This body houses the valve that controls a pump's outlet pressure, 280 bar with 350 bar peaks. Its datum is the middle of three oil ports on a flat pad, 4 mm wide but for the outlet's 5: outlet at -10.5 mm, control at 0, drain at +10.5, sealed by O-rings of 6 x 1.5 mm. The pad has M6 threads at ±16 mm along the row and ±16.5 across it, and a 3 mm pin, 4 mm high, 10 mm to one side. On the other side, from 22 mm out, a rim stands 1 mm above the pad. A 6 mm spool lies along the row and moves 2 mm; its 3 mm land meters the control port, and its 8 mm collar rests at -19 to -21 on an M10 x 1 plug seated at -29. At the other end a 20 mm spring and its seat, 1 kN, work from 22 mm outward, in a spring housing with an M27 x 1.5 thread that seats at 57.5, sealed by an O-ring of 24 x 2 mm in the first 3 mm under that seat. Annual need: 3,000.

The spool seals by fit alone, so its bore matters most. I run it straight through from end to end, where it can be reamed and honed, 19.5 mm above the base. Grey iron hones well, and sand casting gives the block, screw posts and spring nozzle in one piece.

The three ports are drilled straight up from the base. The middle one is 3 mm, the length of the spool's land, so small movements open it to either side. The plug's bore ends in a shoulder that stops the collar after 2 mm.

The spring room is 21 mm across and drains through a 4 mm hole into the drain port. Only 3 mm of iron surrounds the M27 thread, but it sees just drain pressure and the spring's 1 kN.

An off-centre hole for the pin lets the body seat one way only. The front posts are stepped back 1.5 mm to clear the rim. The upper lobe and its side bosses stay undrilled.

The model, in build123d:

```python
"""Compensator body.

The origin is on the spool's axis, 19.5 mm above the middle port; X runs along the row toward the spring, Y up from the pad, Z toward the pin.
JOINT_Z, PAD_Y, SPOOL_Y and SPOOL_Z are places in the pump: Y from its shaft, Z along it; the rim ends at JOINT_Z.
"""

from functools import cache
from math import radians, tan
from build123d import *

CUT, KEEP = Mode.SUBTRACT, Mode.INTERSECT
BASE = (Align.CENTER, Align.CENTER, Align.MIN)
DRAFT = 1.5


def corners(x, y):
    return [(x, y), (-x, y), (-x, -y), (x, -y)]


JOINT_Z = 136
LEAD_IN = 0.5
VALVE_PIN_D = 3
PAD_Y = 78
SMALL_CORD = 1.5
SMALL_GROOVE_H = 1.15
SPOOL_Y, SPOOL_Z = 97.5, 158
VALVE_BASE, VALVE_STOCK = PAD_Y - SPOOL_Y, 2.5
BLOCK_X, BLOCK_W, BLOCK_TOP, POST_SEAT, POST_R, POSTS = 22, 28, 6.5, 5.5, 6, corners(16, 16.5)
LOBE_W, LOBE_TOP, NOZZLE_D, NOZZLE_X, PLUG_BOSS_D, PLUG_X = 22, 38, 33, 57.5, 21, -29
BLANK_X, BLANK_Y, BLANK_NOZZLE_D = 40, 23.5, 25
BLANKS = [(BLANK_X, BLANK_Y, 23, 20, 18), (BLANK_X, BLANK_Y, 17, 15, 23), (BLANK_X, -7, 23, 16, 21.5)]
SPOOL_D = 6
SPOOL_STROKE = 2
PORT_STEP = 10.5
PILOT_HOLE = 4
METER_D = 3
PLUG_L = 8
SPRING_ROOM_D = 21
SPRING_ROOM_X = 21
VENT_Y = -7.5
KEY_PIN_Z, KEY_PIN_PROUD = 10, 4  # a pin lets the compensator seat one way only
TOE_Z, TOE_H = JOINT_Z + 1 - SPOOL_Z, 1.5  # the front posts are stepped back from the cast rim beside the pad
CAP_THREAD, CAP_PITCH, CAP_THREAD_L, CAP_SEAL_D, CAP_SEAL_L = 27, 1.5, 12, 27.5, 3
SPOOL_END = PLUG_X + PLUG_L


def round_bar(d, z0, z1, mode=Mode.ADD):
    with Locations((0, 0, z0)):
        Cylinder(d / 2, z1 - z0, align=BASE, mode=mode)


def holes(mouths, along, d, depth, thread=0, thread_depth=0):
    """Holes along one way; a tapped length is drawn at the thread's size."""
    with Locations(*[Plane(mouth, z_dir=along) for mouth in mouths]):
        Cylinder(d / 2, depth, align=BASE, mode=CUT)
        if thread:
            Cylinder(thread / 2, thread_depth, align=BASE, mode=CUT)


def cones(mouths, along, d, narrowing, depth):
    """Tapered mouths that close to d; narrowing is on the radius."""
    with Locations(*[Plane(mouth, z_dir=along) for mouth in mouths]):
        Cone(d / 2 + narrowing, d / 2, depth, align=BASE, mode=CUT)


def lead_in(mouths, along, d, depth=2 * LEAD_IN):
    cones(mouths, along, d, depth * tan(radians(30)), depth)


def wedge(x0, x1, y0, y1):
    """Keeps what lies in a window whose sides lean in from the parting, Z = 0."""
    with BuildSketch(mode=Mode.PRIVATE) as window:
        Polygon((x0, y0), (x1, y0), (x1, y1), (x0, y1), align=None)
    extrude(window.sketch, 30, both=True, taper=DRAFT, mode=KEEP)


@cache
def compensator_casting():
    """With stock on its base and both ends."""
    base, end = VALVE_BASE - VALVE_STOCK, NOZZLE_X + VALVE_STOCK
    with BuildPart(mode=Mode.PRIVATE) as block:
        with BuildSketch(Plane.XZ):
            Rectangle(2 * BLOCK_X + 2, BLOCK_W)
            with Locations(*[(s * POSTS[0][0], 0) for s in (1, -1)]):
                SlotCenterToCenter(2 * POSTS[0][1], 2 * POST_R, rotation=90)
        extrude(amount=LOBE_TOP, both=True)
        wedge(-BLOCK_X, BLOCK_X, base, BLOCK_TOP)
    with BuildPart(mode=Mode.PRIVATE) as plug_boss:
        with Locations(Plane.YZ):
            round_bar(PLUG_BOSS_D, -end, 0)
        wedge(PLUG_X - VALVE_STOCK, 0, base, LOBE_TOP)
    with BuildPart(mode=Mode.PRIVATE) as casting:
        with BuildSketch(Plane.YZ):
            SlotCenterPoint(((LOBE_TOP - LOBE_W / 2) / 2, 0), (LOBE_TOP - LOBE_W / 2, 0), LOBE_W)
        extrude(amount=end + 1, both=True)
        with Locations(Plane.YZ):
            round_bar(NOZZLE_D, BLOCK_X - 1, end + 1)
            with Locations((BLANK_Y, 0)):
                round_bar(BLANK_NOZZLE_D, BLANK_X, end + 1)
        wedge(-BLOCK_X, end, base, 2 * LOBE_TOP)
        add([block.part, plug_boss.part])
        for x, y, root, tip, height in BLANKS:
            with Locations(*[Plane((x, y, 0), z_dir=(0, 0, side)) for side in (1, -1)]):
                Cone(root / 2, tip / 2, height, align=BASE)
            rims = casting.edges(Select.LAST).sort_by(Axis.Z)
            fillet([rims[0], rims[-1]], 1.5)
    return casting.part


up, left, right = (0, 1, 0), (1, 0, 0), (-1, 0, 0)
with BuildPart() as body:
    add(compensator_casting())
    for origin, inward in (((0, VALVE_BASE, 0), up), ((PLUG_X, 0, 0), left), ((NOZZLE_X, 0, 0), right)):
        split(bisect_by=Plane(origin, z_dir=inward))
    holes([(PLUG_X, 0, 0)], left, SPOOL_D, NOZZLE_X - PLUG_X)
    holes([(PLUG_X, 0, 0)], left, 9, PLUG_L + 2 + SPOOL_STROKE, 10, PLUG_L + 2)
    lead_in([(SPOOL_END + 2 + SPOOL_STROKE, 0, 0)], left, SPOOL_D, LEAD_IN)
    holes([(NOZZLE_X, 0, 0)], right, SPRING_ROOM_D, NOZZLE_X - SPRING_ROOM_X)
    holes([(NOZZLE_X, 0, 0)], right, CAP_THREAD - CAP_PITCH, CAP_THREAD_L + 5, CAP_THREAD, CAP_THREAD_L + 1.5)
    holes([(NOZZLE_X, 0, 0)], right, CAP_SEAL_D, CAP_SEAL_L)
    chamfer(body.edges(Select.LAST).sort_by(Axis.X)[-1], LEAD_IN)
    holes([(SPRING_ROOM_X, VENT_Y, 0)], right, PILOT_HOLE, SPRING_ROOM_X - PORT_STEP)
    for k, d in ((-1, PILOT_HOLE), (0, METER_D), (1, PILOT_HOLE)):
        holes([(k * PORT_STEP, VALVE_BASE, 0)], up, d, 0.5 - VALVE_BASE)
        holes([(k * PORT_STEP, VALVE_BASE, 0)], up, 6 + 2 * SMALL_CORD, SMALL_GROOVE_H)
    holes([(x, VALVE_BASE, z) for x, z in POSTS], up, 6.6, BLOCK_TOP - VALVE_BASE)
    holes([(x, POST_SEAT, z) for x, z in POSTS], up, 10.5, 2)
    holes([(0, VALVE_BASE, KEY_PIN_Z)], up, VALVE_PIN_D + 0.5, KEY_PIN_PROUD + 1)
    with Locations((0, VALVE_BASE, TOE_Z)):
        Box(2 * BLOCK_X, TOE_H, POST_R, align=(Align.CENTER, Align.MIN, Align.MAX), mode=CUT)

result = body.part
```
